Batteries on an outdoor machine stand in an open-topped sheet steel box, 668 mm wide and 215 mm deep outside. Design its lid. Rain must run off it and not into the box, and the driver must be able to lift it off without tools. Inside the front wall, a bracket level with the rim offers one M6 thread, on the box's centre line and 15 mm behind the front outer face; a hand knob with a 12 mm stud screws into it. The box itself is welded and may be a millimetre or two out. The lid bears nothing but its own weight, wind and the jolts of rough ground. It needs no vents, as the box has them in its front wall. 150 are made a year.

An overlapping rim sheds rain without a seal. The lid is a tray of 2 mm S235 sheet turned upside down, with a lip on all four sides that ends 16 mm below the box's rim.

Outside it measures 677 x 224 mm. That leaves 2.5 mm between lip and wall on each side, enough for a welded box that is slightly out of size. The lips also locate the lid, so one knob is enough: a single 6.6 mm hole stands 92.5 mm ahead of the centre, over the thread. The rear lip keeps its edge from sliding, but not from lifting: that falls to the knob. A jolt that throws the 2.8 kg lid up with a net 2 g lifts with 55 N at its middle, 107.5 mm behind the front wall's face, and so pulls 55 x 107.5 / 15 = 390 N on the knob, which an M6 thread bears easily.

The blank is laser cut and the four lips are folded on the press brake. Each lip stops 4 mm short of the corner, so the folds do not foul each other and no corner has to be welded. The lips stiffen the wide, thin top. Powder coating keeps rust off.

The hole is 0.6 mm wider than the stud, and rain that stands on the flat top would seep through. A rubber washer, 6 x 12 x 1.5 mm, therefore sits under the knob and seals the hole; 8.5 mm of the stud still reaches below the sheet.

The part in CadQuery (millimetres):

```python
"""Box lid, drawn upside down: the top's outer face lies on z = 0, the lips point up, and the front is toward -Y."""

import cadquery as cq

SHEET = 2
CLEAR = {3: 3.4, 4: 4.5, 5: 5.5, 6: 6.6, 8: 9, 10: 11, 16: 17}
TAB_HOLE = 13
BOX_W = 668
BOX_D = 215
LID_OVER, LID_LIP = 4.5, 18
BOX_KNOB_Y = BOX_D / 2 - SHEET - TAB_HOLE


def channel(across, along, plane):
    """A sheet with a lip bent up at each side; the bends have an inside radius of one sheet thickness."""
    edge = across / 2 + LID_OVER
    bend = 2 * SHEET
    return (
        cq.Workplane(plane)
        .moveTo(-edge, LID_LIP)
        .lineTo(-edge, bend)
        .tangentArcPoint((bend, -bend))
        .lineTo(edge - bend, 0)
        .tangentArcPoint((bend, bend))
        .lineTo(edge, LID_LIP)
        .lineTo(edge - SHEET, LID_LIP)
        .lineTo(edge - SHEET, bend)
        .tangentArcPoint((-SHEET, -SHEET))
        .lineTo(-edge + bend, SHEET)
        .tangentArcPoint((-SHEET, SHEET))
        .lineTo(-edge + SHEET, LID_LIP)
        .close()
        .extrude(along / 2 + LID_OVER - bend, both=True)
    )


result = (
    channel(BOX_W, BOX_D, "XZ")
    .union(channel(BOX_D, BOX_W, "YZ"))
    .faces("<Z")
    .workplane(origin=(0, -BOX_KNOB_Y, 0))
    .hole(CLEAR[6])  # sealed by a rubber washer under the knob
)
```
